- The pivot between a wiper lever and its rod.
- Lever: steel plate 4 mm thick with an 8 mm hole.
- Rod end: a greased acetal socket with a 12.02 mm seat, which snaps on from the free end. It is 19 mm across and reaches 3.5 mm from the ball's centre toward the lever.
- The ball's centre stands 8 mm off the lever's face.
- Motion: the lever swings 80 to 90° while the rod tilts by up to 9° each way.
- Worst load: 1500 N through the ball's centre, across the stud.
- One million wipes on the first grease; salt and rain.
- Two in each linkage, so 40,000 a year.

The ball must be hard for wear and the shank soft enough to rivet, so one steel has to do both. 23MnB4 is cold headed, the ball and neck are turned and induction hardened, and the shank is left as it is.

The ball is 12 mm. Yellow zinc fills the last 0.02 mm of the seat, which leaves no play. A flat top, 4.5 mm above the centre, leaves room for grease in the socket.

The neck is a compromise between tilt and strength. At 7.5 mm it lets the socket tilt by about 25° before it meets the collar, far more than the 9° needed. Its middle lies 5.36 mm from the ball's centre, so 1500 N gives 8.0 N m and 194 MPa. Coves of 1.5 mm radius run from ball to collar without a notch.

A 12.5 mm collar seats on the lever. The 8 mm shank takes 12 N m, or 239 MPa, at the lever's face and ends in a 12 mm rivet head.

The part in FreeCAD (millimetres):

```python
"""Ball stud."""

import math
import FreeCAD as App
import Part
from FreeCAD import Vector

HEAD_H = 1.5
PLATE_T = 4
SHANK_D = 8
HEAD_RATIO = 1.5
COLLAR_OVER = 0.25
COVE_R = 1.5
BALL_TOP = 4.5
BALL_D = 12
BALL_Z = 8
NECK_D = 7.5


def rivet_head(d, under):
    head = Part.makeCylinder(d / 2, HEAD_H, Vector(0, 0, under - HEAD_H))
    rim = min(head.Edges, key=lambda e: e.CenterOfMass.z)
    return head.makeFillet(1, [rim])


def to_neck(ball, neck):
    """From a ball's centre to the middle of the cove that forms its neck."""
    return math.sqrt((ball / 2 + COVE_R) ** 2 - (neck / 2 + COVE_R) ** 2)


top_r = math.sqrt((BALL_D / 2) ** 2 - BALL_TOP ** 2)
share = BALL_D / (BALL_D + 2 * COVE_R)
cove = (NECK_D / 2 + COVE_R, BALL_Z - to_neck(BALL_D, NECK_D))
collar = cove[1] - COVE_R

ball_start = Vector(top_r, 0, BALL_Z + BALL_TOP)
ball_end = Vector(cove[0] * share, 0, BALL_Z + (cove[1] - BALL_Z) * share)
cove_end = Vector(cove[0], 0, collar)

ball_arc = Part.Arc(ball_start, Vector(BALL_D / 2, 0, BALL_Z), ball_end)
cove_arc = Part.Arc(ball_end, Vector(NECK_D / 2, 0, cove[1]), cove_end)
outline = Part.makePolygon([
    cove_end,
    Vector(BALL_D / 2 + COLLAR_OVER, 0, collar),
    Vector(BALL_D / 2 + COLLAR_OVER, 0, 0),
    Vector(SHANK_D / 2, 0, 0),
    Vector(SHANK_D / 2, 0, -PLATE_T),
    Vector(0, 0, -PLATE_T),
    Vector(0, 0, BALL_Z + BALL_TOP),
    ball_start,
])
profile = Part.Wire([ball_arc.toShape(), cove_arc.toShape()] + outline.Edges)
stud = Part.Face(profile).revolve(Vector(0, 0, 0), Vector(0, 0, 1), 360)

result = stud.fuse(rivet_head(SHANK_D * HEAD_RATIO, -PLATE_T))
Part.show(result)
```
